- A parcel drone holds its carton on two hinged ledges. This part stands on a ledge and takes the link that locks and opens it.
- Datum: the ledge's hinge axis; y outward, z up, ledge shut.
- Ledge: its top face is at z -14, its outer edge at y 13. It has 3.4 mm holes at y -4.5 and y 6, in line.
- Link: pivots on a 4 mm shoulder screw with an M3 end, 4 mm long, at y 13, z -7.5. It is 4.76 mm thick and lies against one flat face of the part, on a shoulder 5 mm long.
- The wall that carries the hinge is at y -11.3; the ledge turns 90° down. Two other lugs hold the ledge on its hinge pins.
- Load: about 200 N from the link, pushing down and slightly outward, with the parcel at 1.9 g on the ledge's inner edge.
- Outdoors. 200 a year.

This is a flat profile with a thread in its face and two in its edge, so the thickness follows from the edge threads. In 6.35 mm 6061 an M3 hole leaves 1.7 mm on each side. The profile is laser-cut; the holes are drilled and tapped in a jig, because the link's pivot sets where the lock closes.

The foot runs along the ledge to its outer edge. The link's push then lands almost on the end of the foot, and hardly tips the lug outward. But the middle of the link is 2.5 mm off the lug's face, so its push also tips the lug sideways over the edge of the foot. The two screws from below are 3.2 mm in from that edge and hold it with 200 × 2.5 / 3.2, about 160 N between them. One M3 screw of class 8.8 has a proof load of 2.9 kN, so they hold easily. They are tapped 6.5 mm deep.

A lobe of 4.5 mm radius surrounds the link's pivot. The outline joins it to a larger lobe on the hinge axis, which also has a hole; no hinge pin goes in it. The inner end stops 2 mm short of the wall.

The part in build123d (millimetres):

```python
"""Ledge lug. In the middle of a ledge; it takes the link.
The program's x and y are the brief's y and z, and the hinge axis is at x 180, y -96."""

import math
from build123d import *

CARTON_Y = 160
CARTON_LOW = -110
PLATE_T = 2.66
CRADLE_Y = CARTON_Y + 6
CRADLE_OUT = CRADLE_Y + PLATE_T
LEDGE_OUT = 193
HINGE = (180, -96)
LEVER = 15
LEVER_ANGLE = -30
LUG_T = 6.35
LUG_SCREW_Y = (175.5, 186)
LUG_TAP, LUG_DRILL = 6.5, 7.5


class Bore(BasePartObject):
    """A round hole between two points; a bare number is a height on the z axis."""

    def __init__(self, d, start, end):
        a, b = (Vector(0, 0, p) if isinstance(p, (int, float)) else Vector(p) for p in (start, end))
        super().__init__(Solid.make_cylinder(d / 2, (b - a).length, Plane(a, z_dir=b - a)), mode=Mode.SUBTRACT)


class Belt(BaseSketchObject):
    """The outline of a belt round circles (x, y, radius), given anticlockwise."""

    def __init__(self, circles, mode=Mode.ADD):
        pairs, edges = list(zip(circles, circles[1:] + circles[:1])), []
        turns = [math.atan2(b[1] - a[1], b[0] - a[0]) - math.acos((a[2] - b[2]) / math.dist(a[:2], b[:2])) for a, b in pairs]
        rim = lambda c, t: (c[0] + c[2] * math.cos(t), c[1] + c[2] * math.sin(t))
        for (a, b), t, u in zip(pairs, turns, turns[1:] + turns[:1]):
            edges.append(Edge.make_line(rim(a, t), rim(b, t)))
            if b[2]:
                edges.append(Edge.make_three_point_arc(rim(b, t), rim(b, t + (u - t) % math.tau / 2), rim(b, u)))
        super().__init__(Face(Wire(edges)), mode=mode)


def polar(radius, angle, centre=(0, 0)):
    return centre[0] + radius * math.cos(math.radians(angle)), centre[1] + radius * math.sin(math.radians(angle))


LEVER_PIN = polar(LEVER, LEVER_ANGLE, HINGE)
LEVER_EYE, HINGE_EYE = (*LEVER_PIN, 4.5), (*HINGE, 5.5)


def lug_outline(*eyes):
    with BuildSketch() as outline:
        Belt([(CRADLE_OUT + 3, CARTON_LOW + 1, 1), (LEDGE_OUT - 1, CARTON_LOW + 1, 1), *eyes])
    return outline.sketch


def ledge_lug(*eyes):
    with BuildPart() as part:
        extrude(lug_outline(*eyes), LUG_T / 2, both=True)
        with Locations([eye[:2] for eye in eyes]):
            Bore(3, -LUG_T, LUG_T)
        for y in LUG_SCREW_Y:
            Bore(3, (y, CARTON_LOW, 0), (y, CARTON_LOW + LUG_TAP, 0))
            Bore(2.5, (y, CARTON_LOW, 0), (y, CARTON_LOW + LUG_DRILL, 0))
    return part.part


result = ledge_lug(LEVER_EYE, HINGE_EYE)
```
